When a wall-climbing robot leans back, a small castor at its nose catches it on a spring. This part carries the castor and slides with it.

Heights are from the top of the nose plate, which is 10 mm thick.

- Lower bush, in the plate: 20 mm bore, flange top at 1.5.
- Upper bush, in a bridge: 12 mm bore, from 70.5 to 82.5, with a 20 mm flange at its lower end.
- Spring: 40 mm outside, 27 inside. It bears on the bridge at 71.5 and is 67 long at rest.
- Castor: M12 stem, 15 long, whose shoulder sits 23 below the plate's top at rest. Its wheel trails by 11.
- Travel: 10 upward, with a firm stop at both ends.
- Load: 1,000 N at the start, 1,830 N at the end.
- Salt spray and grit. 100 a year.

Spring, two bushes and castor share one axis, so this is a turned part, in stainless 316 against the salt.

From below, a 19.94 mm shank runs in the lower bush with 0.06 play. A collar, 40 across and 3 thick, rests on that bush's flange as the lower stop and carries the spring. A 26.5 mm step above it centres the coil.

The 20 mm stem ends in a shoulder at 60.5. After 10 mm it meets the upper bush's flange, which is the upper stop. An 11.94 mm pin goes on through the bush.

The castor screws into an M12 thread, 18 deep, and flats 18 across hold the post meanwhile. The trail bends the post there with 1,830 × 11 = 20 N m, or about 31 MPa at the flats, round the thread.

The model, in CadQuery:

```python
"""Nose post."""

import math
import cadquery as cq

PITCH = {3: 0.5, 4: 0.7, 5: 0.8, 6: 1, 8: 1.25, 10: 1.5, 12: 1.75, 16: 2}
LEAD_IN = 0.5


def steps(start, *runs, lead=LEAD_IN):
    """Radius and height along a row of (diameter, up to) runs, with a lead-in on each corner that stands out."""
    points = []
    for k, (d, end) in enumerate(runs):
        rises = [(d - runs[n][0]) / 2 if 0 <= n < len(runs) else lead for n in (k - 1, k + 1)]
        low, high = (max(min(lead, rise), 0) for rise in rises)
        points += [(d / 2 - low, start), (d / 2, start + low), (d / 2, end - high), (d / 2 - high, end)]
        start = end
    return [p for p, before in zip(points, [None] + points) if before is None or math.dist(p, before) > 1e-6]


PLATE_Z = 93
PLATE_T = 10
PLATE_TOP = PLATE_Z + PLATE_T
LOWER_BUSH = (20, 23, 11.5, 30, 1.5)  # bore, outside, length, flange and its thickness
UPPER_BUSH = (12, 14, 12, 20, 1)
NOSE_GAP = 10
NOSE_TRAVEL = 10
NOSE_STEM = (12, 70, 85)
NOSE_SPRING_D = 40
NOSE_SPRING_WIRE = 6.5
NOSE_SPRING_FITTED = 67
POST_END = NOSE_GAP + NOSE_STEM[1] - PLATE_TOP
POST_COLLAR = LOWER_BUSH[4] + 3
BRIDGE_UNDER = POST_COLLAR + NOSE_SPRING_FITTED
BRIDGE = (82, 26, BRIDGE_UNDER + UPPER_BUSH[2] - UPPER_BUSH[4])
POST_PLAY = 0.06
POST_OUTLINE = steps(POST_END, (LOWER_BUSH[0] - POST_PLAY, LOWER_BUSH[4]), (NOSE_SPRING_D, POST_COLLAR), (26.5, POST_COLLAR + NOSE_SPRING_WIRE),
                     (20, BRIDGE_UNDER - UPPER_BUSH[4] - NOSE_TRAVEL), (UPPER_BUSH[0] - POST_PLAY, BRIDGE[2]))
POST_HOLE = (NOSE_STEM[0], 18, PITCH[NOSE_STEM[0]])  # thread, its depth and pitch
POST_FLATS = (18, 5)  # across, height

post = (
    cq.Workplane("XZ")
    .polyline([*POST_OUTLINE, (0, BRIDGE[2]), (0, POST_END)])
    .close()
    .revolve(360, (0, 0, 0), (0, 1, 0))
)

lower_end = cq.Workplane("XY", origin=(0, 0, POST_END))

across, height = POST_FLATS
post = post.cut(lower_end.rarray(2 * across, 1, 2, 1).rect(across, across).extrude(height))

d, depth, pitch = POST_HOLE
post = post.cut(lower_end.circle(d / 2).extrude(depth))
post = post.cut(lower_end.circle((d - pitch) / 2).extrude(depth + 3 * pitch))

result = post
```
